Our robot backs onto a charging dock at 0.03 m/s, and two metal faces on its tail meet the dock's sprung, round-tipped electrodes. You are designing one face. The electrodes sit 100 mm apart, centre to centre, and 70 mm above the floor. Docking can be 15 mm off sideways and 5 mm off in height.

The face lies on a flat nylon pad, 44 × 20 mm. Two 5.4 mm holes, 26 mm apart on the pad's long middle line, lead through 8 mm of nylon to the wiring side. Current is 5 A for up to 8 hours a day. The outer side must be smooth enough for the electrodes to slide on, and must not tarnish in room air. Each robot has a plus and a minus: 240 a year.

The electrode's scatter sets the size. A plate of 40 × 15 mm reaches 20 mm each way sideways and 7.5 in height, against errors of 15 and 5, and still leaves a border of at least 2 mm on the pad.

Brass C260 conducts well and is easy to cut and press into. Five amperes through 15 × 2 mm, less a 3 mm hole, is about 0.2 A/mm², so it stays cool. A nickel plating of 5 µm keeps the face from tarnishing.

No screw head may stand in the electrode's way. Two 3 mm holes, 26 mm apart, therefore take M3 studs pressed in, which run through the nylon to the wiring. The 2 mm thickness gives them their grip. The corners are rounded to 2 mm. The plate is laser-cut, drilled in a jig and tumbled before plating.

CAD program (CadQuery, mm):

```python
"""Charge contact, drawn lying on its pad side at z = 0. On the robot y points up and z out toward the dock; the origin is the plate's middle."""

import cadquery as cq

SIDES = (1, -1)  # toward +x, toward -x
CONTACT = (40, 15, 2)
CONTACT_STUDS = 26

result = (
    cq.Workplane("XY")
    .box(*CONTACT, centered=(True, True, False))
    .edges("|Z")
    .fillet(2)
    .faces(">Z")
    .workplane(origin=(0, 0, CONTACT[2]))
    .pushPoints([(s * CONTACT_STUDS / 2, 0) for s in SIDES])
    .hole(3)
)
```
